- Ends the slewing of a heavy arm if the controller fails to.
- Datum: top face of the fixed base. The pin stands upright, 266 mm from the slewing axis.
- Socket in the base: 42 mm bore, 64 deep, with an M10 set screw from the side, 32 below the face.
- A polyurethane sleeve, 35 × 50 mm and 56 long, sits on the pin from 79 to 135 above the face.
- A lug on the turning frame strikes the sleeve between 87 and 140 above the face.
- Other turning parts pass overhead; stay below 140.
- It must bear the drive's peak torque, 7,800 N m: 30 kN at 111 above the face.
- In an overrun it should give way near 14,000 N m, bend without breaking, and be replaceable.
- 150 a year; oily surroundings.

The pin has to be strong up to one load and ductile above it. 42CrMo4, turned, then quenched and tempered to 30 HRC, yields at about 750 MPa and bends before it breaks.

The foot is 41.9 mm, a running fit in the socket. A short taper leads to a 35 mm shank that begins 12 mm above the face, so the bend happens outside the casting. There, peak torque gives 30 kN × 99 mm / 4,210 mm³ = 700 MPa. The shank turns fully plastic at 750 × 35³ / 6 / 99 = 54 kN, which is about 14,000 N m.

A groove 12 mm wide and 1 mm deep takes the set screw, so the pin can't climb out, yet comes free when the screw is slackened. The top ends level with the sleeve, at 135 mm.

The model, in build123d:

```python
"""Stop pin."""

import math
from collections import namedtuple
from types import SimpleNamespace as Sizes
from build123d import *

STOCK = 4
LEAD = 1
RUN = 0.1
PITCH = {3: 0.5, 4: 0.7, 5: 0.8, 6: 1, 8: 1.25, 10: 1.5, 12: 1.75, 14: 2, 16: 2, 20: 2.5, 24: 3}
BASE_TOP = 260
STOP = Sizes(r=266, d=35, sleeve=50, foot=42, socket=64, boss=43, spread=20, top=395, screw=228, lug=(38, 290, 53))
Seat = namedtuple("Seat", "plane at d depth cored over lead keep", defaults=(0, 0, 2 * STOCK, 0, 0))  # a round, flat-bottomed cut; cored: open already; keep: a spigot that stays
Flat = namedtuple("Flat", "plane at w h over depth corner", defaults=(2 * STOCK, 0, 0))  # a face or a pocket
Lead = namedtuple("Lead", "plane at d depth")  # a lead-in of 30 degrees at the mouth of a bore, for an O-ring
Groove = namedtuple("Groove", "plane at d depth")  # in a bore, for a circlip; plane is its outer flank


def on(plane, spot):
    """The place of a spot on a face, with z out of the material."""
    k, sign, at = plane
    unit = lambda i, s=1: tuple(s * (j == i) for j in range(3))
    return Plane((*spot[:k], at, *spot[k:]), x_dir=unit(int(k == 0)), z_dir=unit(k, sign)).location


def tap_drill(d, pitch=None):
    return round(d - (pitch or PITCH[d]) + 0.001, 1)


def chamfered(corners):
    """The points of a turned outline; a corner (r, z, c) is broken by c."""
    points = []
    for before, corner, after in zip(corners[-1:] + corners[:-1], corners, corners[1:] + corners[:1]):
        here = Vector(*corner[:2])
        sides = [here + (Vector(*other[:2]) - here).normalized() * corner[2] for other in (before, after)] if len(corner) > 2 else [here]
        points += [(p.X, p.Y) for p in sides]
    return points


def turned(corners, place=Location(), mode=Mode.ADD):
    """Revolves an outline of (r, z) about the z of place."""
    with BuildSketch(Plane(place * Plane.XZ.location)) as half:
        Polygon(*chamfered(list(corners)), align=None)
    return revolve(half.sketch, Axis(place.position, Plane(place).z_dir), mode=mode)


def sleeve(bore, d, z0, z1, c=0):
    edge = (c,) if c else ()
    return [(bore / 2, z0, *edge * bool(bore)), (d / 2, z0, *edge), (d / 2, z1, *edge), (bore / 2, z1, *edge * bool(bore))]


def hole_outline(h):
    """A hole's half section. Threads stand at their major diameter, and blind ones on a deeper core hole."""
    r, top, sunk = h.d / 2, 2 * STOCK if h.head else 1, h.head[1] if h.head else 0
    mouth = [(0, top), (h.head[0] / 2, top), (h.head[0] / 2, -sunk), (r, -sunk)] if h.head else [(0, top), (r, top)]
    if h.lead:
        mouth = [(0, top), (r + h.lead + top, top), (r, -h.lead)]
    if h.kind in ("tap", "ream"):
        core, depth = (tap_drill(h.d, h.pitch) / 2, h.depth + 2 * (h.pitch or PITCH[h.d])) if h.kind == "tap" else (r - 0.15, h.depth + 2)
        return mouth + [(r, -h.depth), (core, -h.depth), (core, -depth), (0, -depth - core * math.tan(math.radians(20)))]
    if h.kind == "ream in jig":  # to the point of a 118 degree drill
        return mouth + [(r, -h.depth), (r - 0.2, -h.depth), (0, -h.depth - (r - 0.2) * math.tan(math.radians(31)))]
    return mouth + [(r, -h.depth - 1), (0, -h.depth - 1)]


def machine(cuts, place=Location()):
    """Cuts faces, seats and holes into the part in hand."""
    for cut in cuts:
        if isinstance(cut, Seat):
            r, keep, c = cut.d / 2, cut.keep / 2, cut.lead
            wall = [(r + c + 0.5, 0.5), (r, -c)] if c and not keep else [(r, cut.over)]
            spigot = [(keep, -c), (keep - c - 0.5, 0.5)] if c and keep else [(keep, cut.over if keep else wall[0][1])]
            turned([*wall, (r, -cut.depth), (keep, -cut.depth), *spigot], place * on(cut.plane, cut.at), Mode.SUBTRACT)
        elif isinstance(cut, Flat):
            with BuildSketch(Plane(place * on(cut.plane, cut.at)).offset(-cut.depth)) as area:
                RectangleRounded(cut.w, cut.h, cut.corner) if cut.corner else Rectangle(cut.w, cut.h)
            extrude(area.sketch, cut.depth + cut.over, mode=Mode.SUBTRACT)
        elif isinstance(cut, Lead):
            cone = [(cut.d / 2 + (cut.depth + z) * math.tan(math.radians(30)), z) for z in (0.5, -cut.depth - 0.5)]
            turned([(0, cone[0][1]), *cone, (0, cone[1][1])], place * on(cut.plane, cut.at), Mode.SUBTRACT)
        elif isinstance(cut, Groove):
            turned(sleeve(0, cut.d, -cut.depth, 0), place * on(cut.plane, cut.at), Mode.SUBTRACT)
        else:
            with BuildPart() as hole:
                turned(hole_outline(cut))
            with Locations(*(place * on(cut.plane, spot) for spot in cut.spots)):
                add(hole.part, mode=Mode.SUBTRACT)


def stop_pin_outline():
    """z = 0 is the floor of its socket. The set screw holds it by the groove, and a blow bends it in the shank above."""
    top, foot, r, groove = STOP.top - BASE_TOP + STOP.socket, (STOP.foot - RUN) / 2, STOP.d / 2, STOP.screw - BASE_TOP + STOP.socket
    return [(0, 0), (foot, 0, LEAD), (foot, groove - 6), (foot - 1, groove - 6), (foot - 1, groove + 6), (foot, groove + 6), (foot, STOP.socket), (r, STOP.socket + 12), (r, top, 2), (0, top)]


outline = stop_pin_outline()
cuts = ()

with BuildPart() as part:
    turned(outline)
    machine(cuts)

result = part.part
```
